Left fixed panel of a drone's V-tail, without its control surface. In the panel's frame x runs outward along it, y aft, z up.

- Panel and surface together: about 0.07 m², symmetrical section, tip within x = 500.
- Root: y 636 to 876, 9.5 % thick. A cuff caps it; its inner face is x = 58.
- Two 6 mm carbon tubes at z = -2: y 774, out to x 362; y 667, out to x 97. Lift of 24 N acts at x = 230.
- Control surface: hinge axis y = 812, z = 0, out to x = 418.5. Barbed hinge points 4 mm thick reach 22 mm forward at x = 125, 260 and 395.
- Servo box: x 85 to 131, y 730 to 765, underside at z = -4.2, lid on top.
- Plug: 14 x 6 mm at y 692, reaching to x 66; its lead runs to the servo box.
- Lock housing: x 58 to 71, y 707.5 to 722.5, full height. The lock's pin passes through it to x 72.
- Tools open straight, up and down.
- 400 a year.

The tubes carry the bending, 24 N x 172 mm = 4.1 N m at the cuff, so the panel only has to hold its shape and grip them. Moulded bead foam does that at the least mass.

Everything is arranged for a tool that opens up and down. Both tubes lie in round-topped grooves that open downward, with flanks drafted 1.5 degrees. The servo box and the plug sit in pockets that open upward. The lead's groove is cut from below to z = -3, above the floors of both pockets, so it breaks into each and makes a passage without a side core. The lock's notch goes right through. Its walls and those of the pockets open upward by 1.5 degrees: the foam shrinks onto the cores, and walls parallel to the pull would drag on them over depths of up to 24 mm. Servo box and lock have their full room at the narrowest; the draft adds at most 0.6 mm a side, at the upper skin.

The servo pocket ends over 5 mm ahead of the main tube's groove, which leaves a wall between them. The rear face stands 0.7 mm ahead of the hinge axis, out to x = 420; beyond that the foam runs on to the trailing edge and forms the tip at x = 454.

The hinge holes lie across the tool's pull. They are drilled afterwards, 4.1 mm wide and to 24 mm ahead of the axis.

CAD program (CadQuery, mm):

```python
"""Tail panel left."""

import math
import cadquery as cq

FOAM_DRAFT = 1.5
GLUE = 0.1
TRAILING_EDGE = 3.2
FIN = [
    (78, 636, 876, 0, 0, 9.5), (121, 658, 876, 0, 0, 9), (189, 679, 876, 0, 0, 8.5), (260, 697, 876, 0, 0, 8.5), (329, 716, 876, 0, 0, 8.5),
    (399, 736, 875, 0, 0, 8.5), (430, 758, 874, 0, 0, 8.5), (448, 800, 872, 0, 0, 8.5), (454, 840, 869, 0, 0, 11)]
TAIL_ROOT = 56
TAIL_CUFF = 76
RIB = 2
TAIL_SPARS = [(774, 4, 362), (667, 32, 97)]
TAIL_SPAR_D = 6
TAIL_SPAR_Z = -2
TAIL_PLUG = (692, 0, 14, 6, 10)
RUDDER_LINE, RUDDER_ENDS, RUDDER_HINGES, RUDDER_LINK = (812, 0), (41, 420), (125, 260, 395), 90
HINGE_GAP = 1.4
LEAF_HOLE = 4.1
LEAF_DEPTH = 24
SERVO_ARM = 15
ROD_L = 70
HORN_H = 16
BOX_X = (-41, 5)
BOX_W = 35
BOX_Z = (-7.2, 6)
SERVO_MID = 5.5
RUDDER_SERVO_Z = 3
RUDDER_HORN_Z = 3
RUDDER_SERVO_Y = RUDDER_LINE[0] - math.sqrt(ROD_L**2 - (RUDDER_SERVO_Z + SERVO_ARM - RUDDER_HORN_Z - HORN_H) ** 2)
TAIL_LOCK = (TAIL_ROOT + RIB, 715, 0)
SHELL_W = 15


def block(xs, ys, zs):
    """A box between two values on each axis."""
    size = [b - a for a, b in (xs, ys, zs)]
    return cq.Workplane("XY").box(*size, centered=False).translate((xs[0], ys[0], zs[0]))


def corners(xs, ys):
    return [(xs[0], ys[0]), (xs[1], ys[0]), (xs[1], ys[1]), (xs[0], ys[1])]


def about(middle, size):
    return middle - size / 2, middle + size / 2


def pocket(points, floor, mouth, radius):
    """A moulded pocket: its outline holds at the floor, and it widens toward the mouth."""
    depth = floor - mouth
    outline = cq.Wire.makePolygon([cq.Vector(x, y, mouth) for x, y in points], close=True)
    outline = outline.fillet2D(radius, outline.Vertices())
    rim = outline.offset2D(abs(depth) * math.tan(math.radians(FOAM_DRAFT)))[0]
    return cq.Workplane(obj=cq.Solid.extrudeLinear(rim, [], cq.Vector(0, 0, depth), FOAM_DRAFT))


def channel(start, across, z, d, length, depth=50):
    """A round-topped groove with drafted flanks that opens downward."""
    r, lean = d / 2, math.radians(FOAM_DRAFT)
    side, rise, flare = r * math.cos(lean), r * math.sin(lean), depth * math.tan(lean)
    return (
        cq.Workplane("YZ", origin=(start, 0, 0))
        .moveTo(across - side, z + rise)
        .threePointArc((across, z + r), (across + side, z + rise))
        .lineTo(across + side + flare, z + rise - depth)
        .lineTo(across - side - flare, z + rise - depth)
        .close()
        .extrude(length)
    )


def even(rows, count):
    """Rows at even steps, on curves through the given ones that never overshoot them."""
    steps = [math.hypot(b[0] - a[0], max(abs(v - u) for u, v in zip(a[1:4], b[1:4]))) for a, b in zip(rows, rows[1:])]
    rates = [[(v - u) / h for u, v in zip(a, b)] for a, b, h in zip(rows, rows[1:], steps)]
    slopes = [rates[0], *([2 * p * q / (p + q) if p * q > 0 else 0 for p, q in zip(a, b)] for a, b in zip(rates, rates[1:])), rates[-1]]
    out = []
    for i in range(count):
        s, k = i * sum(steps) / (count - 1), 0
        while k < len(steps) - 1 and s > steps[k]:
            s, k = s - steps[k], k + 1
        t, h = s / steps[k], steps[k]
        out.append([(1 + 2 * t) * (1 - t) ** 2 * a + t * (1 - t) ** 2 * h * p + t * t * (3 - 2 * t) * b + t * t * (t - 1) * h * q
                    for a, b, p, q in zip(rows[k], rows[k + 1], slopes[k], slopes[k + 1])])
    return out


def aerofoil(x, lead, trail, z_lead, z_trail, thick):
    """A NACA four-digit section with a blunt trailing edge."""
    chord, count = trail - lead, 14

    def spot(t):
        u = 1 - math.cos(t * math.pi / 2)
        half = thick * chord / 20 * (0.2969 * u**0.5 - 0.126 * u - 0.3516 * u**2 + 0.2843 * u**3 - 0.1036 * u**4) + u * TRAILING_EDGE / 2
        return cq.Vector(x, lead + u * chord, z_lead + u * (z_trail - z_lead) - math.copysign(half, t))

    points = [spot(k / count) for k in range(-count, count + 1)]
    return cq.Wire.assembleEdges([
        cq.Edge.makeSpline(points, parameters=list(range(len(points)))),
        cq.Edge.makeLine(points[-1], points[0]),
    ])


def fin_skin():
    outer = cq.Solid.makeLoft([aerofoil(*row) for row in even(FIN, 24)])
    inner = cq.Solid.extrudeLinear(aerofoil(*FIN[0]), [], cq.Vector(TAIL_ROOT + RIB - FIN[0][0], 0, 0))
    return cq.Workplane(obj=outer).union(cq.Workplane(obj=inner))


PIN_TIP = 14


def lock_notch(lock):
    """Room for the lock under the cuff, right through the panel; narrowest at the lower skin, 11.9 below the pin's axis"""
    return pocket(corners((lock[0] - 5, lock[0] + PIN_TIP + 1), about(lock[1], SHELL_W + 1)), lock[2] - 12, lock[2] + 15, 1)


def hinge_drilled(moulding, line, stations, way):
    """A moulding with the holes of its hinge points, drilled forward (way -1) or aft (1) from the hinge line"""
    r = LEAF_HOLE / 2
    drill = (
        cq.Workplane("XY")
        .polyline([(0, 0), (r, 0), (r, way * (LEAF_DEPTH - 0.6 * r)), (0, way * LEAF_DEPTH)])
        .close()
        .revolve(360, (0, 0), (0, 1))
    )
    for x in stations:
        moulding = moulding.cut(drill.translate((x, *line)))
    return moulding


def servo_seat():
    """The pocket of a servo box"""
    xs = (RUDDER_LINK - BOX_X[1] - 0.3, RUDDER_LINK - BOX_X[0] + 0.3)  # outboard of its arm, clear of the cuff
    floor = RUDDER_SERVO_Z + BOX_Z[0]
    return pocket(corners(xs, about(RUDDER_SERVO_Y + SERVO_MID, BOX_W + 0.6)), floor, floor + 25, 1.5)


def tail_pockets():
    """The pockets of servo box and plug, which open upward"""
    return [servo_seat(), pocket(corners((TAIL_ROOT - 3, TAIL_CUFF - 0.5), about(TAIL_PLUG[0], TAIL_PLUG[2] + 2)), -4, 15, 1)]


def tail_moulding():
    panel = fin_skin().cut(block((0, RUDDER_ENDS[1]), (RUDDER_LINE[0] - HINGE_GAP / 2, 900), (-30, 30)))
    for y, start, end in TAIL_SPARS:
        panel = panel.cut(channel(start, y, TAIL_SPAR_Z, TAIL_SPAR_D + GLUE, end - start + 0.5, 15))
    panel = panel.cut(lock_notch(TAIL_LOCK))
    for tool in tail_pockets():
        panel = panel.cut(tool)
    return panel.cut(pocket([(68, 688), (80, 688), (130, 732), (130, 738), (124, 738), (76, 696), (68, 696)], -3, -15, 1.5))  # the lead's groove


result = hinge_drilled(tail_moulding(), RUDDER_LINE, RUDDER_HINGES, -1)
```
